This is the hollow shaft of a water cannon's swivel; pan and tilt use the same one. Heights z are from the worm's plane, toward the outlet.

- Bearings 75 × 95 × 10: z −34 to −24, and 27 to 37
- Between them a worm wheel and a magnet ring, bored 75; 55 N m through a 6 mm key, pushed in from the inlet end
- O-ring gland, 70 bore: z −46
- Lip seal for an 80 mm neck: z 38 to 42
- Housing ends at z 42. A 6 mm pin stands 5 mm out of it at radius 53.5, to stop the swing at ±33° (pan) or −43° and +48° (tilt). At mid-swing it is at 180° (pan) or 0° (tilt) on the spigot, from the plane of the next pipe's bend; 180° is the side to which that pipe bends
- Next flange: z 53, 120 across, 86 register 2 mm deep, four 6.6 holes on a 107 circle, at 60°, 120°, 240° and 300° from the plane of that pipe's bend. An O-ring 74 × 2.5 in the spigot's end seals the joint

Keep 65 mm clear for water at 10 bar. The jet bends it with 290 N m. 120 a year.

Every surface but the keyseat, the stops and the screw holes is round about the water's axis, so the spigot is turned, from aluminium 6061-T6.

Only the upper bearing's seat is tight, at 75.01 mm. Below it the shaft is 74.97 mm, so wheel, ring and lower bearing slide on. A circlip groove under the lower bearing holds the stack against the water's thrust: 1 MPa × π/4 × 70² = 3.85 kN.

The wall is thinnest at the nose, 2.4 mm, where pressure gives about 14 MPa. Bending adds little: 290 N m on a 75/65 tube is 16 MPa. The keyseat is 2.5 mm deep and open toward the nose, as the key goes in endwise. It runs to z −44.5, which puts the cutter's round end wholly beyond the shoulder at z −41.5. If it stopped 1 mm sooner, the mouth there would be only 5.7 mm wide, and the 6 mm key wouldn't pass.

The flange is 10 mm thick with four M6 threads. Its underside has two arc slots, 8 mm wide and 5 mm deep, one for each axis's swing, so a single part serves both.

Hard anodising gives the O-ring and the lip seal a surface that lasts, and the flange is then painted red. The diameters above hold after anodising: a 50 µm coat adds 0.05 mm, more than the 0.03 mm the sliding parts have, so the seats are turned that much smaller.

CAD program (build123d, mm):

```python
"""Spigot."""

from math import cos, degrees, radians, sin
from build123d import *

B6815 = (75, 95, 10, 81.4)
JOURNAL_FIT = 0.01
WATERWAY = 65
NECK_D = 80
FLANGE_D = 120
FLANGE_PCD = 107
PILOT = (86, 2)
FLANGE_ANGLES = (60, 120, 240, 300)  # from the plane of the bend
SWIVEL_OUT = 53
HOUSING_Z = (-44, 42)
HOUSING_LIP = (88, 37)
LOWER_BEARING_Z = -34
NOSE_D = 70
NOSE_SPAN = (-50, -41.5)
SLIDE_FIT = 0.03
OVERRUN, STOP_PIN, STOP_SLOT, STOP_SLOT_ANGLES = 3, (6, 16), (8, 5), {"pan": 180, "tilt": 0}  # hard stops
SPIGOT_KEY, SPIGOT_KEY_Z, KEY_RUN_IN = (6, 4, 32, 2.5), -7.5, 21  # its seat is open toward the nose, at full width
PAN_RANGE, TILT_RANGE, ELEVATION = (-30, 30), (0, 85), 45
CIRCLIP = {12: (11.5, 1, 15.5), 15: (14.3, 1, 19), 20: (19, 1.2, 23.6), 75: (72, 2.5, 81)}  # DIN 471: groove, thickness, outside
ADD, CUT = Mode.ADD, Mode.SUBTRACT
MIDDLE = ((0, 0),)


def polar(r, angle, about=(0, 0)):
    return about[0] + r * cos(radians(angle)), about[1] + r * sin(radians(angle))


def radial(angle, z=0):
    """A plane on the z axis that looks outward at this angle; its x runs along the axis."""
    return Plane((0, 0, z), x_dir=(0, 0, 1), z_dir=(*polar(1, angle), 0))


def pad(sketch, z0, z1, on=Plane.XY, mode=ADD):
    extrude(on.offset(z0) * sketch, z1 - z0, dir=on.z_dir, mode=mode)


def rod(d, z0, z1, spots=MIDDLE, on=Plane.XY, mode=ADD):
    with BuildSketch() as circles:
        with Locations(*spots):
            Circle(d / 2)
    pad(circles.sketch, z0, z1, on, mode)


def holes(d, z0, z1, spots=MIDDLE, on=Plane.XY):
    rod(d, z0, z1, spots, on, CUT)


def slot(length, w, z0, z1, spots=MIDDLE, angle=0, on=Plane.XY, mode=CUT):
    with BuildSketch() as outline:
        with Locations(*spots):
            SlotOverall(length, w, rotation=angle)
    pad(outline.sketch, z0, z1, on, mode)


def rounded(corners):
    """A sketch through corners (x, y) or (x, y, radius)."""
    with BuildSketch() as outline:
        Polygon(*[c[:2] for c in corners], align=None)
        for x, y, r in (c for c in corners if len(c) == 3):
            fillet(outline.vertices().sort_by_distance((x, y, 0))[0], r)
    return outline.sketch


def spun(corners, on=Plane.XY, mode=ADD):
    """Revolves a half section given as (diameter, z) or (diameter, z, chamfer)."""
    at = [Vector(c[0] / 2, c[1]) for c in corners]
    points = []
    for k, c in enumerate(corners):
        near = (at[k - 1], at[(k + 1) % len(at)])
        points += [at[k] + (n - at[k]).normalized() * c[2] for n in near] if len(c) == 3 else [at[k]]
    section = Plane(on.origin, x_dir=on.x_dir, z_dir=-on.y_dir) * rounded([(p.X, p.Y) for p in points])
    revolve(section, Axis(on.origin, on.z_dir), mode=mode)


def journal(bearing):
    return round(bearing[0] + JOURNAL_FIT, 2)


def keyseat(key, shaft_d, z):
    width, _, length, depth = key
    slot(length, width, shaft_d / 2 - depth, shaft_d, on=radial(0, z))


def flange_spots(turn=0):
    return [polar(FLANGE_PCD / 2, turn + a) for a in FLANGE_ANGLES]


WHEEL_HUB_TOP = HOUSING_LIP[1] - B6815[2]
SPIGOT_SEAT, SPIGOT_SEAT_Z = (*SPIGOT_KEY[:2], SPIGOT_KEY[2] + KEY_RUN_IN, SPIGOT_KEY[3]), SPIGOT_KEY_Z - KEY_RUN_IN / 2
SWING = {"pan": PAN_RANGE, "tilt": (ELEVATION - TILT_RANGE[1], ELEVATION - TILT_RANGE[0])}
HARD_STOPS = {axis: (low - OVERRUN, high + OVERRUN) for axis, (low, high) in SWING.items()}


def stop_slot(axis):
    """The arc in which the housing's pin runs."""
    (low, high), r, width = HARD_STOPS[axis], FLANGE_PCD / 2, STOP_SLOT[0]
    span = high - low - degrees((width - STOP_PIN[0]) / r)
    with BuildSketch() as outline:
        SlotArc(Edge.make_three_point_arc(*[polar(r, STOP_SLOT_ANGLES[axis] + span * f) for f in (-0.5, 0, 0.5)]), width)
    return outline.sketch


d, seat, (groove_d, clip_t, _) = B6815[0] - SLIDE_FIT, journal(B6815), CIRCLIP[B6815[0]]
top, back, clip = SWIVEL_OUT + PILOT[1] - 0.1, HOUSING_Z[1] + 1, LOWER_BEARING_Z - clip_t - 0.15
tip, step = NOSE_SPAN
with BuildPart() as spigot:
    spun([(WATERWAY, tip, 0.5), (NOSE_D - 0.15, tip, 1), (NOSE_D - 0.15, step), (d, step, 0.5), (d, clip), (groove_d, clip),
          (groove_d, LOWER_BEARING_Z), (d, LOWER_BEARING_Z), (d, WHEEL_HUB_TOP - 1), (seat, WHEEL_HUB_TOP),
          (seat, HOUSING_LIP[1]), (NECK_D, HOUSING_LIP[1], 0.5), (NECK_D, back), (FLANGE_D, back, 1), (FLANGE_D, SWIVEL_OUT, 1),
          (PILOT[0] - 0.1, SWIVEL_OUT),
          (PILOT[0] - 0.1, top, 0.4), (79, top), (79, top - 1.8), (WATERWAY, top - 1.8)])
    keyseat(SPIGOT_SEAT, B6815[0], SPIGOT_SEAT_Z)
    holes(6, back, SWIVEL_OUT, flange_spots())
    for axis in HARD_STOPS:
        pad(stop_slot(axis), back, back + STOP_SLOT[1], mode=CUT)

result = spigot.part
```
